This tray carries a cabinet heater's terminals and hangs on a casting at 130 °C, briefly 142 °C; from the closed box's back (z = 0), lower edge (y = 0) and middle (x = 0), the casting's face lies at y = 32.3 with M3 threads at x = ±26, z = 7.5. It must hold a terminal strip 47.8 x 17 x 9.8 mm centred at x = −5, y = 12, whose five wires enter from below at 10 mm pitch, z = 5.4, guide 1.7 mm leads leaving the casting between x = −22 and 7, bed a 4.6 mm splice from x = 8 to 22 at y = 28.3, and let two fan leads of 1.5 to 1.8 mm in from behind near x = 25. A cover 62.5 mm wide inside snaps on by side slots at y = 14.5, z = 4.2 to 6, and has notches for the tray's ears through both sides, from y = 24.8 up and z = 0 to 10, and a blade ending at z = 2.9 over the fan leads at y = 17; a hand may push back with 100 N at y = 0, and 20,000 are needed a year.

The casting's heat and the hand's push decide the material: PBT-GF30 V0, whose glass fibre resists creep under the screws. It is injection moulded.

The tray's 1.5 mm walls lead the push into a 3 mm flange. That push loads each screw with 100 × 32.3/7.5/2 = 215 N. Holes of 6.5 mm in the lower wall let the driver reach them.

The flange is notched for the leads and thinned to 1.5 mm behind the splice, which it screens from the casting. Forks with 1.6 mm slots grip the 1.7 mm leads.

The strip snaps under two latches. The left one is part of the side wall, so the right one bends the full 1.0 mm. At 0.9 mm thick and 10 mm long it strains 1.5 × 0.9 × 1.0/10² = 1.35 %, close to what this plastic allows.

A round-edged slot admits the fan leads, and two ribs 1 mm high stand either side of the blade. Barbs on the sides hold the cover.

The model, in CadQuery:

```python
"""Box base."""

from math import radians, tan
import cadquery as cq

SIZE = 119
HEIGHT = 151
BOX_SCREW_X = 26
SEAT_DEPTH = 0.3
BOX_W, BOX_H, BOX_D, BOX_BACK = 65.5, HEIGHT - SIZE + SEAT_DEPTH, 17, 7.5
WALL = 1.5
DRAFT = 0.5
PLAY = 0.2
EAR_L, EAR_H, EAR_R = 7.5, 10, 2
SNAP_Y = 14.5
SNAP_Z = 4.2
SNAP_H = 1.8
INNER_R, BARB, BARB_L = 0.8, 0.8, 8.5
BASE_W = BOX_W - 2 * (WALL + PLAY)
FLANGE_T, FLANGE_HOLE, DRIVER_HOLE = 3, 3.4, 6.5
FLANGE_FOOT = round(BOX_H - FLANGE_T - (BOX_D - 2 * WALL) * tan(radians(DRAFT)), 1)
NOTCH_X, NOTCH_W, NOTCH_Z, WIRE_EDGE_R = -7.5, 29, 4, 0.4  # way for the leads
ENTRY_D, STOP_RIB = 4.2, 1.4
FORK_XS, FORK_L, FORK_T, FORK_H, FORK_GAP = (-17, 0.5), 2.4, 1.2, 4.5, 1.6  # two forks grip the leads
FORK_PITCH = FORK_T + FORK_GAP
FORK_Y = FLANGE_FOOT - FORK_GAP / 2 - FORK_PITCH  # this leaves a second slot between fork and flange
SPLICE_Y = 28.3
BAY_X = 12
BAY_W = 21
CRADLE_X = 18.5
CRADLE_L = 5
LATCH_L, LATCH_T, LATCH_REACH, LATCH_H = 6, 1, 0.8, 2  # hold the strip
FAN_LEAD_X, FAN_LEAD_Y, FAN_LEAD_W, FAN_LEAD_T = 25.2, 7.5, 5, 2.6  # slot for the fan's two leads
GRIP_Y = 17
GRIP_W = 7
GRIP_PITCH = 9
GRIP_H = 1
POLES = 5
POLE_PITCH = 10
STRIP_X, STRIP_Y = -5, 12
POLE_W = 7.8
POLE_L = 17
POLE_H = 9.8
STRIP_W = (POLES - 1) * POLE_PITCH + POLE_W
INSERT_W = 5.5
INSERT_H = 7.5
WIRE_Z = (POLE_H - INSERT_H + INSERT_W) / 2
SPLICE_D = 4.6


def rounded_block(width, length, radius, height):
    """A drafted block with round corners, centred on the origin; a negative height goes down."""
    outline = cq.Sketch().rect(width, length).vertices().fillet(radius)
    return cq.Workplane("XY").placeSketch(outline).extrude(height, taper=DRAFT)


def ear(width, play):
    """An end of the base's flange, smaller by `play` than the notch in the cover's side that it fills."""
    return (
        cq.Workplane("XY")
        .center(0, BOX_H - EAR_L + play + (EAR_L + 1) / 2)
        .rect(width, EAR_L + 1)
        .extrude(EAR_H - play, taper=DRAFT)
        .faces(">Z")
        .edges("<Y")
        .fillet(EAR_R - play)
    )


def wire_entries():
    """The ways for the installer's wires and for the driver of the box screws."""
    depth = STRIP_Y - POLE_L / 2
    wires = (
        cq.Workplane("XZ", origin=(STRIP_X, 0, WALL + WIRE_Z))
        .rarray(POLE_PITCH, 1, POLES, 1)
        .circle(ENTRY_D / 2)
        .extrude(depth, both=True)
    )
    drivers = (
        cq.Workplane("XZ", origin=(0, 0, BOX_BACK))
        .rarray(2 * BOX_SCREW_X, 1, 2, 1)
        .circle(DRIVER_HOLE / 2)
        .extrude(depth, both=True)
    )
    return wires.union(drivers)


def barb_windows():
    """The room under the barbs for cover and strip, open to the back of the base."""
    cover = (
        cq.Workplane("XY", origin=(0, SNAP_Y, 0))
        .rarray(BASE_W + 2.7, 1, 2, 1)
        .rect(3, BARB_L + 2 * PLAY)
        .extrude(SNAP_Z + PLAY, taper=2 * DRAFT)
    )
    strip = (
        cq.Workplane("XY", origin=(STRIP_X, STRIP_Y, 0))
        .rarray(STRIP_W + 3 * PLAY - 3, 1, 2, 1)
        .rect(3, LATCH_L + 2 * PLAY)
        .extrude(WALL + POLE_H + PLAY / 2, taper=DRAFT)
    )
    return cover.union(strip)


lug, windows, entries = ear(WALL + 0.4, PLAY), barb_windows(), wire_entries()
edge, top, latch = BASE_W / 2, BOX_D - WALL - PLAY, STRIP_W / 2 + PLAY

# A tray, whose walls lead a screwdriver's push into the flange against the casting
base = rounded_block(BASE_W, BOX_H, INNER_R, top).translate((0, WALL + PLAY + BOX_H / 2, 0))
cavity_l = BOX_H - FLANGE_T - 2 * WALL - PLAY
cavity = rounded_block(BASE_W - 2 * WALL, cavity_l, INNER_R / 2, WALL - top)
base = base.cut(cavity.translate((0, 2 * WALL + PLAY + cavity_l / 2, top))).cut(entries)

# A round-edged slot for the fan's leads, and the ribs that grip them
fan_slot = (
    cq.Workplane("XY", origin=(FAN_LEAD_X, FAN_LEAD_Y, 0))
    .slot2D(FAN_LEAD_W, FAN_LEAD_T)
    .extrude(WALL)
)
base = (
    base.cut(fan_slot)
    .edges(
        cq.selectors.BoxSelector(
            (FAN_LEAD_X - FAN_LEAD_W / 2, FAN_LEAD_Y - FAN_LEAD_T, -1),
            (FAN_LEAD_X + FAN_LEAD_W / 2, FAN_LEAD_Y + FAN_LEAD_T, WALL + 1),
        )
    )
    .edges("not |Z")
    .fillet(0.5)
)
grip = rounded_block(GRIP_W + WALL, STOP_RIB, 0.5, GRIP_H).faces(">Z").edges().fillet(WIRE_EDGE_R)
for y in (GRIP_Y - GRIP_PITCH / 2, GRIP_Y + GRIP_PITCH / 2):
    base = base.union(grip.translate((FAN_LEAD_X + WALL / 2, y, WALL)))

# The flange's ears, its screw holes and a notch for the leads
ear_x = (BOX_W - WALL - 0.4) / 2
base = base.union(lug.translate((-ear_x, 0, 0))).union(lug.translate((ear_x, 0, 0)))
base = base.cut(
    cq.Workplane("XY", origin=(0, BOX_H, 0)).box(2 * BOX_W, 10, 4 * BOX_D, centered=(True, False, True))
)
notch = (
    cq.Workplane("XZ", origin=(NOTCH_X, BOX_H, NOTCH_Z + BOX_D / 2))
    .placeSketch(
        cq.Sketch().trapezoid(NOTCH_W + 0.6, BOX_D, 90 - 2 * DRAFT, angle=180).vertices().fillet(1)
    )
    .extrude(FLANGE_T + 1)
)
screw_holes = (
    cq.Workplane("XZ", origin=(0, BOX_H, BOX_BACK))
    .rarray(2 * BOX_SCREW_X, 1, 2, 1)
    .circle(FLANGE_HOLE / 2)
    .extrude(FLANGE_T + 1)
)
base = base.cut(notch).cut(screw_holes)

# A bay in the flange takes the splice and the earth lead's loop, and keeps both off the hot casting
bay = rounded_block(BAY_W, 2 * FLANGE_T, INNER_R, WALL - top)
base = (
    base.cut(bay.translate((BAY_X, BOX_H - WALL - FLANGE_T, top)))
    .edges(cq.selectors.NearestToPointSelector((NOTCH_X + NOTCH_W / 2, BOX_H - WALL, BOX_D / 2)))
    .fillet(WIRE_EDGE_R)
)

# Round-edged forks for the leads, and the cradle's wall
fork = rounded_block(FORK_L, FORK_T, 0.5, FORK_H).faces(">Z").edges().fillet(WIRE_EDGE_R)
for x in FORK_XS:
    for y in (FORK_Y - FORK_PITCH / 2, FORK_Y + FORK_PITCH / 2):
        base = base.union(fork.translate((x, y, WALL)))
cradle = rounded_block(CRADLE_L, FORK_T, 0.5, FORK_H).faces(">Z").edges().fillet(WIRE_EDGE_R)
base = base.union(cradle.translate((CRADLE_X, SPLICE_Y - (SPLICE_D + PLAY + FORK_T) / 2, WALL)))

# Barbs, over which the cover's sides spring
barb = (
    cq.Workplane("XZ", origin=(0, SNAP_Y, 0))
    .polyline(
        [
            (edge - 0.3, SNAP_Z),
            (edge + BARB, SNAP_Z),
            (edge + BARB, SNAP_Z + 0.5),
            (edge - 0.3, SNAP_Z + SNAP_H + 0.4),
        ]
    )
    .close()
    .extrude(BARB_L / 2, both=True)
)
base = base.union(barb).union(barb.mirror("YZ"))

# The strip snaps under two latches, of which only the right one bends; a rib takes the push of the wires
latch_x = STRIP_X + latch - LATCH_REACH
crown_x = latch_x + (POLE_H + LATCH_H) * tan(radians(DRAFT))
crown_z = WALL + POLE_H + LATCH_H
lead_h = LATCH_H - 0.6
lead_w = LATCH_REACH + lead_h * tan(radians(DRAFT))
lead_in = (
    cq.Workplane("XZ", origin=(crown_x + LATCH_REACH, STRIP_Y, crown_z))
    .polyline([(lead_w, lead_h), (-2 * lead_w, -2 * lead_h), (-2 * lead_w, lead_h)])
    .close()
    .extrude(LATCH_L, both=True)
)
right_latch = (
    cq.Workplane("XY", origin=(latch_x + (LATCH_REACH + LATCH_T) / 2, STRIP_Y, WALL))
    .rect(LATCH_REACH + LATCH_T, LATCH_L)
    .extrude(POLE_H + LATCH_H, taper=DRAFT)
    .cut(lead_in)
)
left_latch = right_latch.mirror("YZ", (STRIP_X, 0, 0))
base = base.union(right_latch).union(left_latch).cut(windows)
stop_rib = (
    cq.Workplane("XY", origin=(STRIP_X, STRIP_Y + POLE_L / 2 + PLAY + STOP_RIB / 2, WALL))
    .rect((POLES - 1) * POLE_PITCH, STOP_RIB)
    .extrude(WALL, taper=DRAFT)
)
base = base.union(stop_rib)

result = base
```
